- Sliding foot between a backrest's bar and the seat rail that it moves in.
- The aluminium bar is 30 x 60 mm. The rail's hollow is 33.3 x 63.3 mm, extruded, so its size strays a little from length to length.
- The bar has 10 mm holes for these parts; its thinnest wall there is 4 mm.
- Worst load: 3.8 kN square to the face, from a reclined 160 kg patient. The bar is moved by a hand crank over 150 mm, a few times a day.
- It must run dry, and mustn't rattle or scratch the rail.
- 3,600 a year.

Dry sliding on aluminium a few times a day is a job for acetal. I turn the glide from rod: it needs no mould, and its face can be trimmed to the rail that was measured.

The gap between bar and rail is 1.65 mm. A 1.5 mm head leaves 0.15 mm of play. That holds only for a rail of nominal size: such a head has nothing to spare for a wider one, and a hollow 0.6 mm wider would leave 0.45 mm a side, which rattles. So I turn the head 2 mm thick, enough for hollows up to 1 mm wider. Before it goes into a rail, it is faced to the measured gap less 0.15 mm and its rim chamfered again. The head is 26 mm across, nearly the full width of the bar's narrow face, so 3.8 kN over the 499 mm² inside its chamfer is 7.6 MPa.

A stem holds it: 10.08 mm in a 10 mm hole, so it presses in and needs no screw whose head could touch the rail. It is 4 mm long, no more than the thinnest wall. Chamfers of 0.4 mm start the stem in its hole and keep the head's rim from digging in.

The model, in FreeCAD:

```python
"""Glide."""

import FreeCAD as App
import Part
from FreeCAD import Vector

GLIDE_D = 26
GLIDE_T = 1.5  # in a rail of nominal size
GLIDE_STOCK = 0.5  # on the face, which is trimmed to the measured rail
GLIDE_STEM = 10

stem_r = GLIDE_STEM / 2 + 0.04
glide_r = GLIDE_D / 2
top = GLIDE_T + GLIDE_STOCK
c = 0.4

# A turned profile (r, z), counter-clockwise, with its sharp edges chamfered
GLIDE = [
    (0, -4),
    (stem_r - c, -4),
    (stem_r, -4 + c),
    (stem_r, 0),
    (glide_r - c, 0),
    (glide_r, c),
    (glide_r, top - c),
    (glide_r - c, top),
    (0, top),
]

outline = Part.makePolygon([Vector(r, 0, z) for r, z in GLIDE + GLIDE[:1]])
result = Part.Face(outline).revolve(Vector(0, 0, 0), Vector(0, 0, 1), 360)
Part.show(result)
```
